A small worm gearbox swings a welding torch. Its lid holds the worm's upper bearing and the motor. Origin: the worm's axis at the gearbox's top face, z up.

- Gearbox top: x −45.5 to 24.5, y ±28. M4 threads at x −41 and 20, y ±22.5. Two 3 mm pins at x −41.6 and 20.4, y 0, stand up 4 mm.
- Bearing, 12 × 21 × 5, from z 0 up, fitted from below. It thrusts upward with 1,350 N when the torch is struck, and pushes sideways with 440 N.
- Motor flange on top, 34 mm in diameter, with a centring rim 18.96 mm across and 2 mm deep. Four M3 × 20 screws come from inside, 13 mm from the axis along x and y.
- A sensor cable's rubber bush, for a 4.5 mm hole, at x −24, y 14.

The worm must stay true to the bearing below. Grease inside, spatter outside. 300 a year.

The lid is part of the worm's bearing line, so it is milled from 6061, 70 × 56 × 8 mm, with the bearing's seat and the motor's centring bore on one axis.

The thickness adds up from below: 5 mm of bearing seat, bored 20.99 mm, and a 3 mm ledge over the outer ring. The hole through the ledge is 19 mm, which also centres the motor's rim. The thrust meets a ring 1 mm wide; less the bearing's chamfered corner about 43 mm² bear, so 1,350 N presses with 31 MPa. The two M4 screws nearer the worm take most of it, 1,350 × 41 / 61 / 2 = 454 N each.

Screws alone don't locate the lid, so one pin enters a round hole and the other a slot that points at it. That fixes the position without asking for an exact pin distance.

The M4 heads sink into counterbores 4.4 mm deep, and 3.6 mm remains below them. The motor's screws pass plain 3.2 mm holes, and the cable gets its 4.5 mm hole.

CAD program (CadQuery, mm):

```python
"""Gearbox lid. z = 0 is its underside; x = 0 is the worm wheel's axis, so the worm's axis stands at x = 21."""

import math
import cadquery as cq

BOTH = (-1, 1)
CLEARANCE = {2: 2.4, 3: 3.4, 4: 4.5, 5: 5.5, 6: 6.6, 8: 9}
COUNTERBORE = {3: 6, 4: 7.5, 5: 9.5, 6: 11}
HEAD_ROOM = 0.4  # a counterbore is so much deeper than its head
BEARING = {6000: (10, 26, 8, 15.1), 688: (8, 16, 5, 10.6), 6801: (12, 21, 5, 14.9), 6901: (12, 24, 6, 15.8), 626: (6, 19, 6, 10.2)}  # bore, outside, width, inner ring
SEAT = {size: (round(outside - 0.01, 2), width) for size, (_, outside, width, _) in BEARING.items()}  # bored to press the outer ring: diameter, depth
LEAD_IN = 0.5
DOWEL_SLOT = 1  # the second of two dowels meets a slot, so much longer than wide
MODULE = 1
CASE_LEFT = -24.5
CASE_RIGHT = 45.5
CASE_D = 56
LID_T = 8
CASE_SCREW_X = (-20, 41)
LID_SCREW_Y = 22.5
LID_DOWELS = [(-20.6, 0), (41.4, 0)]
LID_DOWEL_HOLE = 5
WORM_PITCH_D = 12
WHEEL_TEETH = 30
WORM_X = (WORM_PITCH_D + MODULE * WHEEL_TEETH) / 2
SENSOR_LEAD = (-3, 14)
LEAD_BUSH = 4.5
FLANGE_PILOT = (19, 2)
GEARHEAD_SCREWS = [(13, 0), (0, 13), (-13, 0), (0, -13)]
DOWEL_D = 3


def drilled(point, d, depth):
    """A blind hole, up from the underside, that ends in the drill's point."""
    tip = d / 2 / math.tan(math.radians(59))
    return (
        cq.Workplane("XZ", origin=(*point, 0))
        .polyline([(0, 0), (d / 2, 0), (d / 2, depth), (0, depth + tip)])
        .close()
        .revolve(360, (0, 0, 0), (0, 1, 0))
    )


lid = (
    cq.Workplane("XY", origin=((CASE_LEFT + CASE_RIGHT) / 2, 0, 0))
    .rect(CASE_RIGHT - CASE_LEFT, CASE_D)
    .extrude(LID_T)
    .faces(">Z")
    .workplane(origin=(0, 0, LID_T))
    .pushPoints([(x, s * LID_SCREW_Y) for x in CASE_SCREW_X for s in BOTH])
    .cboreHole(CLEARANCE[4], COUNTERBORE[4], 4 + HEAD_ROOM)
)

# Bores with a lead-in.
seat_d, seat_depth = SEAT[6801]
lid = (
    lid.cut(cq.Workplane("XY", origin=(WORM_X, 0, 0)).circle(seat_d / 2).extrude(seat_depth))
    .faces("<Z")
    .edges(cq.selectors.RadiusNthSelector(-1))
    .chamfer(LEAD_IN)
    .faces(">Z")
    .workplane(origin=(WORM_X, 0, LID_T))
    .hole(FLANGE_PILOT[0])
    .faces(">Z")
    .edges(cq.selectors.RadiusNthSelector(-1))
    .chamfer(LEAD_IN)
)

# For two pins: a reamed hole, and a slot that points at it.
first, second = LID_DOWELS
lid = lid.cut(drilled(first, DOWEL_D, LID_DOWEL_HOLE)).cut(
    cq.Workplane("XY", origin=(*second, 0))
    .slot2D(DOWEL_SLOT + DOWEL_D, DOWEL_D)
    .extrude(LID_DOWEL_HOLE)
)

result = (
    lid.faces(">Z")
    .workplane(origin=(WORM_X, 0, LID_T))
    .pushPoints(GEARHEAD_SCREWS)
    .hole(3.2)
    .faces(">Z")
    .workplane(origin=(*SENSOR_LEAD, LID_T))
    .hole(LEAD_BUSH)
)
```
